- Design the piece that grips a lathe bed from below when a steady rest is clamped down.
- Datum: the clamp bolt's axis, at the undersides of the two ways.
- The ways are flat, with a gap of 40 to 80 mm centred on the bolt.
- An M8 bolt comes down from above and reaches 20 mm below the datum. At 15 N m it pulls with 9.4 kN. The user turns it with one hand and can't hold this piece.
- A fixed spring pin stands 15 mm behind the bolt and reaches 19 mm below the datum. It is 6 mm nominal, but its free end may open to 6.7.
- When the bolt is slackened, the piece must sink by itself.
- Damp air and wood dust; 500 needed a year.

This is a sawn piece of S355 flat bar, 100 x 50 x 15 mm, with two holes. At the widest gap it still lies 10 mm under each way.

The centre hole is tapped M8, so no loose nut is needed. The second hole is 7 mm and slides on the spring pin, clearing even a free end of 6.7. Without the pin the plate would turn with the bolt; being 50 mm wide, it could then slip through an 80 mm gap.

Over that gap the bolt bends it with 9.4 × 80 / 4 = 188 N m. The section through both holes has 35 mm of width left, which gives 143 MPa, well under the yield of S355. At 15 mm thick it lets the bolt show 5 mm below, and the pin passes right through it when tight. It is zinc plated.

The part in CadQuery (millimetres):

```python
"""Clamp plate. Drawn up under the ways by the bolt; it slides on the key pin, and so can't turn with the bolt."""

import cadquery as cq

CLAMP_L, CLAMP_W, CLAMP_T = 100, 50, 15  # spans the widest gap with 15 N m on the bolt
KEY_PIN_Y = 15
KEY_PIN_HOLE = 7
M8 = 8

result = (
    cq.Workplane("XY")
    .rect(CLAMP_L, CLAMP_W)
    .extrude(-CLAMP_T)
    .moveTo(0, 0)
    .circle(M8 / 2)
    .moveTo(0, KEY_PIN_Y)
    .circle(KEY_PIN_HOLE / 2)
    .cutBlind(-CLAMP_T)
)
```
